Nine cables turn from level to upright inside a duct behind a laser machine. Design the duct's flat rear wall.

Origin: the bend's centre, x toward the upright run, y up. Two curved walls, 2 mm thick, meet the inner face at radii 100 to 102 and 176 to 178. They start at the duct's mouth, x = 0, turn a quarter, then run straight down to a foot flange at y = −47.

A connector plate of 68 × 92 lies on the outer face, centred on (135, 3), with M3 screws at ±30 and ±40 from its centre. Behind it, threads of six sockets reach into the duct at ±16 across: Ø16 at +27 and −3, Ø10 at −31. The plate is wired outside the duct and fitted last. Plugs are pulled by hand, say 50 N. Dry, indoors; 40 a year.

The wall follows its neighbours: a quarter ring from radius 100 to 178 with a 47 mm straight leg. I cut it flat from 2 mm DC01, which welds cleanly to the curved walls and the flange.

With six separate holes, each cable would have to be threaded through its own before the plate is wired. One opening lets them all out together: 52 × 78 with 5 mm corners. It clears the Ø16 threads by 2 mm at each side. It leaves 9 mm of sheet to the inner edge and at least 11 to the outer one, and the connector plate covers it all round.

The plate's four screws go into M3 threads cut straight in the sheet. Two millimetres gives four turns, enough for the 28 N or so on the nearest screw when a corner plug is pulled. The holes nearest the inner curved wall clear it by 1.5 mm, so screw ends do not meet it.

CAD program (build123d, mm):

```python
"""Duct rear cheek."""

from build123d import *

DECK = 11.5
DUCT_D = 78
DUCT_T = 2
DUCT_R = 100
DUCT_RISE = 47
DUCT_FLANGE = (120, 114, 3)
PANEL_AT = (4, 53)
PANEL_OPENING = (52, 78)
PANEL_SCREWS = (30, 40)
DUCT_MIDDLE, DUCT_BEND_Z = DUCT_R + DUCT_D / 2, DECK + DUCT_FLANGE[2] + DUCT_RISE
UP = (0, 0, 1)
BELOW = (Align.CENTER, Align.CENTER, Align.MAX)
CUT = Mode.SUBTRACT


def both(size, middle=0):
    return middle - size, middle + size


def spots(way, xs=0, ys=0, zs=0):
    """A grid of places on a face that looks along way."""
    xs, ys, zs = (v if isinstance(v, (tuple, list)) else [v] for v in (xs, ys, zs))
    return [Location(Plane((x, y, z), z_dir=way)) for x in xs for y in ys for z in zs]


def drilled(d, depth, places):
    with Locations(*places):
        Cylinder(d / 2, depth, align=BELOW, mode=CUT)


def elbow(inner, outer, thickness):
    """A quarter ring about z, on a straight leg."""
    with BuildPart() as wall:
        with BuildSketch():
            Circle(outer)
            Circle(inner, mode=CUT)
            Rectangle(outer, outer, align=Align.MIN, mode=Mode.INTERSECT)
            with Locations((inner, -DUCT_RISE)):
                Rectangle(outer - inner, DUCT_RISE, align=Align.MIN)
        extrude(amount=thickness)
    return wall.part


def make_duct_front_cheek():
    return elbow(DUCT_R, DUCT_R + DUCT_D, DUCT_T)


with BuildPart() as cheek:
    add(make_duct_front_cheek())
    panel = Pos(DUCT_MIDDLE - PANEL_AT[0], DECK + PANEL_AT[1] - DUCT_BEND_Z, DUCT_T)
    with BuildSketch(Plane(panel)):  # behind the connector plate
        RectangleRounded(*PANEL_OPENING, 5)
    extrude(amount=-DUCT_T, mode=CUT)
    drilled(3, DUCT_T, [panel * p for p in spots(UP, *map(both, PANEL_SCREWS))])

result = cheek.part
```
